- Job: holds a pump's home switch over its carriage and gives the sheet cover something to screw to. 1,500 a year; no pumping force.
- Datum: lead screw axis; x rearward, y across, z up from 78 mm above the base.
- Frame face at x −22: M3 screws at (y, z) −17.7, 0 and −13.2, 7.3; 2.5 mm pins project 3 mm at −12.2, −1 and −18.5, 8.2.
- Cover: inner faces 42.5 mm apart; M3 countersunk screws at x 2 and 32.5, z −1.7, both sides.
- Switch: seat at z 3, centre x 12, y 12.5; fork 6 × 11 mm (x, y), 7 deep; M2 screws at x 6 and 18.
- Moving parts: 12 mm nut on the axis, up to z 10.8; carriage ahead of x −9.5, beyond y −7; screw heads at y ±8.5, up to z −2.2, on a ledge up to −4.7.
- Behind: 28 mm disc turning about x 37 at z 0.5; motor top at z −7.5.
- Two leads need tying at one side.

The fixings lie on three sides and at several heights, so I mill it from 6061-T6.

Only one corner of the frame is free of the carriage. A post stands there, 10.5 × 11.7 mm and 15.2 mm high, which takes both screws and both pins. From it a 3 mm web reaches across behind the carriage. Its notch leaves 1.5 mm round the nut.

Ribs 4.2 mm deep stiffen the web from below. They run along the sides and behind the switch only, because the rising screw heads would strike a rib between them.

Two arms reach back to the rear cover screws. They are 33 mm apart, so the disc turns between them with 2.5 mm on each side. At 4.7 mm thick they give the M3 screws about 4 mm of thread. A window lets the switch's fork through, and a groove in one arm keeps the cable tie in place.

The model, in CadQuery:

```python
"""Bridge. Origin: the lead screw's axis, at the web's underside."""

import math
import cadquery as cq

PITCH = {2: 0.4, 2.5: 0.45, 3: 0.5, 4: 0.7, 5: 0.5}  # M5 is a fine thread
TAP_DRILL = {2: 1.6, 2.5: 2.05, 3: 2.5, 4: 3.3}
COUNTERSINK = {2.5: 5.1, 3: 5.9}  # diameter at the face, ISO 7046 heads
DRILL_POINT = 140
MOUTH = 0.2  # chamfer at tapped and pin holes
PIN_SLIP = 2.55
PIN_DEPTH = 3.5
WIDTH = 44.5
SHEET = 1  # the cover's thickness and inner bend radius
INSIDE = WIDTH / 2 - SHEET - 0.05  # half the width of what the cover lies on
FRAME_NECK = 8
ROOM_R = 4.3
ROOM_SPLIT = -9  # the frame has a seat for the bridge only on the near side of this y
COVER_SCREW_X, COVER_SCREW_Z = (32, 62.5), 76.3
COVER_SINK = COUNTERSINK[3]
MOTOR_X = 67
BELT_PITCH = 2
BELT_TEETH = 57
PULLEY_TEETH = 20
CENTRES = (BELT_TEETH - PULLEY_TEETH) * BELT_PITCH / 2
SCREW_X = MOTOR_X - CENTRES
LEDGE_W = 24
FLAG_T = 1
BRIDGE_Z, BRIDGE_WEB, BRIDGE_RIB, BRIDGE_POST = 78, 3, 4.2, 11  # bridge, measured from the screw's axis and the web's underside
BRIDGE_X = (FRAME_NECK - SCREW_X, -11.5, -2, 16, 19.5, 41.5)  # front face, end of the post, start of the far arm, the cross rib's two faces, end of the arms
BRIDGE_GAP, BRIDGE_R, BRIDGE_NOTCH, BRIDGE_POST_Y = 33, 10, 7.5, ROOM_SPLIT - 0.5  # between the arms, and at their roots; round the nut; the post's inner face
BRIDGE_SCREWS, BRIDGE_PINS, BRIDGE_THREAD = [(-17.7, 0), (-13.2, 7.3)], [(-12.2, -1), (-18.5, 8.2)], 8
HOME_AT = (12, (LEDGE_W + FLAG_T) / 2)
TIE_X, TIE_GROOVE = 37.5, (4, 1.2)  # a cable tie holds two leads on the far arm, clear of the step disc
SENSOR_HOLES = (-6, 6)
SENSOR_WINDOW, SENSOR_WINDOW_R = (12.5, 7.5), 1.7


def point_length(d):
    return d / 2 / math.tan(math.radians(DRILL_POINT / 2))


def drilled_depth(size, thread):
    """A blind hole runs on past its thread, for the tap's lead."""
    return round(thread + 1.5 * PITCH[size] + 0.1, 2)


def sunk(wall):
    """The body of a round hole, down from the origin; wall: (radius, depth) from the mouth inward."""
    corners = [(0, 0), *[(r, -depth) for r, depth in wall]]
    return cq.Workplane("XZ").polyline(corners).close().revolve(360, (0, 0), (0, 1)).val()


def drilled_hole(d, depth, mouth=MOUTH):
    return sunk([(d / 2 + mouth, 0), (d / 2, mouth), (d / 2, depth), (0, depth + point_length(d))])


def tapped_hole(size, thread, mouth=MOUTH):
    core, depth = TAP_DRILL[size], drilled_depth(size, thread)
    return sunk([(size / 2 + mouth, 0), *[(size / 2, mouth)] * bool(mouth), (size / 2, thread), (core / 2, thread), (core / 2, depth), (0, depth + point_length(core))])


BRIDGE_FRONT, POST_END, FAR_ARM_X, CROSS_RIB_X, WEB_END, ARM_END = BRIDGE_X
BRIDGE_OUTLINE = [(BRIDGE_FRONT, -INSIDE), (ARM_END, -INSIDE), (ARM_END, -BRIDGE_GAP / 2), (WEB_END, -BRIDGE_GAP / 2),
                  (WEB_END, BRIDGE_GAP / 2), (ARM_END, BRIDGE_GAP / 2), (ARM_END, INSIDE), (FAR_ARM_X, INSIDE),
                  (FAR_ARM_X, BRIDGE_NOTCH), (BRIDGE_NOTCH, BRIDGE_NOTCH), (BRIDGE_NOTCH, BRIDGE_POST_Y), (BRIDGE_FRONT, BRIDGE_POST_Y)]
BRIDGE_SINK = (COVER_SINK - 3) / 2 - SHEET + 0.15  # room for the cover screws' cones
HOME_THREAD = BRIDGE_WEB + 0.8

bridge = (
    cq.Workplane("XY", origin=(0, 0, -BRIDGE_RIB))
    .polyline(BRIDGE_OUTLINE).close()
    .extrude(BRIDGE_RIB + BRIDGE_WEB)
    .edges("|Z").filter(lambda e: abs(e.Center().x - WEB_END) < 0.01).fillet(BRIDGE_R)
    .edges("|Z").filter(lambda e: abs(e.Center().x - BRIDGE_NOTCH) < 0.01).fillet(BRIDGE_NOTCH)
)

post = cq.Workplane("XY", origin=(BRIDGE_FRONT, -INSIDE, 0)).box(
    POST_END - BRIDGE_FRONT, BRIDGE_POST_Y + INSIDE, BRIDGE_POST, centered=False
)
hollow = (
    cq.Workplane("XY", origin=(POST_END, 0, -BRIDGE_RIB))
    .box(CROSS_RIB_X - POST_END, BRIDGE_GAP, BRIDGE_RIB, centered=(False, True, False))
    .edges("|Z").fillet(ROOM_R)
)
window = (
    cq.Workplane("XY", origin=(*HOME_AT, 0))
    .box(SENSOR_WINDOW[1], SENSOR_WINDOW[0], 2 * BRIDGE_RIB)
    .edges("|Z").fillet(SENSOR_WINDOW_R)
)
bridge = bridge.union(post).cut(hollow).cut(window)

sensor_hole = tapped_hole(2, HOME_THREAD, 0)
bridge = bridge.cut(
    cq.Workplane("XY", origin=(*HOME_AT, BRIDGE_WEB))
    .pushPoints([(x, 0) for x in SENSOR_HOLES])
    .eachpoint(lambda loc: sensor_hole.moved(loc), True)
)

tie_groove = cq.Workplane("XY", origin=(TIE_X, INSIDE, 0)).box(TIE_GROOVE[0], 2 * TIE_GROOVE[1], 2 * BRIDGE_POST)
bridge = bridge.cut(tie_groove)

front = cq.Workplane("ZY", origin=(BRIDGE_FRONT, 0, 0))
screw_hole = tapped_hole(3, BRIDGE_THREAD)
pin_hole = drilled_hole(PIN_SLIP, PIN_DEPTH)
bridge = bridge.cut(
    front.pushPoints([(z, y) for y, z in BRIDGE_SCREWS]).eachpoint(lambda loc: screw_hole.moved(loc), True)
).cut(
    front.pushPoints([(z, y) for y, z in BRIDGE_PINS]).eachpoint(lambda loc: pin_hole.moved(loc), True)
)

cover_screws = [(x - SCREW_X, COVER_SCREW_Z - BRIDGE_Z) for x in COVER_SCREW_X]
bridge = (
    bridge
    .copyWorkplane(cq.Workplane("XZ", origin=(0, -INSIDE, 0)))
    .pushPoints(cover_screws)
    .cskHole(3, 3 + 2 * BRIDGE_SINK, 90, INSIDE - BRIDGE_GAP / 2)
    .copyWorkplane(cq.Workplane("ZX", origin=(0, INSIDE, 0)))
    .pushPoints([(z, x) for x, z in cover_screws])
    .cskHole(3, 3 + 2 * BRIDGE_SINK, 90, INSIDE - BRIDGE_GAP / 2)
)

result = bridge
```
